Design the right-hand support that a wire shelf slides on in a chilled cabinet. The user must be able to move it to another height without tools, and it mustn't fall off while a shelf is in.

It hangs between two uprights of 0.91 sheet. Their slots are 10 wide and 12 high, centred 16 and 536 behind the door's sealing plane, with 12 mm free behind the sheet. The left and right uprights' faces are 337 apart.

The shelf is 325 wide and 530 deep, with a 6.35 mm rod round its edge. Pushed home, it lies from 22 to 552 behind the sealing plane and must stop there. It mustn't tip as it is drawn out.

The shelf carries 20 kg, half on each side. Partly drawn out, this can all come on the front slots, 100 N each. Damp air, daily washing; 6,000 a year.

One piece of 0.91 mm stainless 304, laser cut, folded and brushed, does the whole job. It is a channel 18 high. The 11.5 mm ledge carries the shelf's rod, and the 9 mm top flange catches the shelf when it tips. With 100 N spread over 528 mm, bending is about 40 MPa; twist adds to it.

The ends turn towards the uprights and carry hooks that drop 5 mm behind the slots and reach 11. Opposite webs stand 327 apart, so a 325 shelf leaves about 2 mm of movement and the hooks can't escape. A tab at the rear stops the shelf at 552.

The weak place is the hook's root, so it is 3 mm wide: 100 N gives about 180 MPa, under the 210 MPa proof stress. At 2 mm it would see about 290. The web stands 4 mm from the uprights to make room for this root beside the bend; at 3.5 mm only 2.6 would fit, and see about 214 MPa. The ledge stops at 11.5 mm to leave 306 between opposite ledges for pans.

The part in CadQuery (millimetres):

```python
"""Runner. Origin on the uprights' face, midway between the slots (276 behind the door's sealing plane), level with the ledge's underside; +y is to the rear."""

import cadquery as cq

SHEET = 0.91
SLOT_W, SLOT_H, SLOT_Y = 10, 12, (16, 536)
RUNNER_H, RUNNER_LEDGE, RUNNER_OFF = 18, 11.5, 4  # 306 between the ledges, for GN 1/1 pans to EN 631
HOOK_UP, HOOK_DROP, HOOK_REACH, HOOK_PLAY = 16, 5, 11, 0.75
HOOK_ROOT = 3  # carries 100 N; RUNNER_OFF keeps it clear of the bend
SHELF_D = 530
SHELF_Y = 22


def fold(plane, start, end, corners, t):
    """Bent sheet. The corners trace its outer face, and the metal lies to their left."""
    face = [cq.Vector(*c) for c in corners]
    normals = [cq.Vector(0, 0, 1).cross(b - a).normalized() for a, b in zip(face, face[1:])]
    pairs = list(zip(normals[:1] + normals, normals + normals[-1:]))
    other = [c + (m + n) * (t / (1 + m.dot(n))) for c, (m, n) in zip(face, pairs)]
    section = cq.Workplane(plane).workplane(offset=start)
    outline = [(p.x, p.y) for p in face + other[::-1]]
    sheet = section.polyline(outline).close().extrude(end - start)
    for bends, radius in ((face[1:-1], 2 * t), (other[1:-1], t)):
        for p in bends:
            middle = section.plane.toWorldCoords((p.x, p.y, (end - start) / 2))
            sheet = sheet.edges(cq.selectors.NearestToPointSelector(middle.toTuple())).fillet(radius)
    return sheet


def span(half):
    return -half, half


end, stop = (SLOT_Y[1] - SLOT_Y[0] + SLOT_W) / 2 - HOOK_PLAY, SHELF_Y + SHELF_D - sum(SLOT_Y) / 2 + SHEET
web, throat, neck = -RUNNER_OFF, SHEET + 0.4, SLOT_H - HOOK_DROP - 0.6

runner = fold("XZ", *span(end - 2 * SHEET), [(web - RUNNER_LEDGE, 0), (web, 0), (web, RUNNER_H), (web - 9, RUNNER_H)], SHEET)
runner = runner.union(
    fold("XY", 2 * SHEET, RUNNER_H - 2 * SHEET, [(0, end), (web - SHEET, end), (web - SHEET, -end), (0, -end)], SHEET)
)
runner = runner.union(
    fold("YZ", web - RUNNER_LEDGE, web - 3 * SHEET, [(0, 0), (stop, 0), (stop, 12)], SHEET)  # stops the shelf at the rear
)

hook = [
    (-HOOK_ROOT, 0),
    (throat, 0),
    (throat, 1.5 - HOOK_DROP),
    (throat + 1.5, -HOOK_DROP),
    (HOOK_REACH, -HOOK_DROP),
    (HOOK_REACH, neck),
    (-HOOK_ROOT, neck),
]
for y in (-end + SHEET, end):
    runner = runner.union(cq.Workplane("XZ", origin=(0, y, HOOK_UP)).polyline(hook).close().extrude(SHEET))

result = runner
```
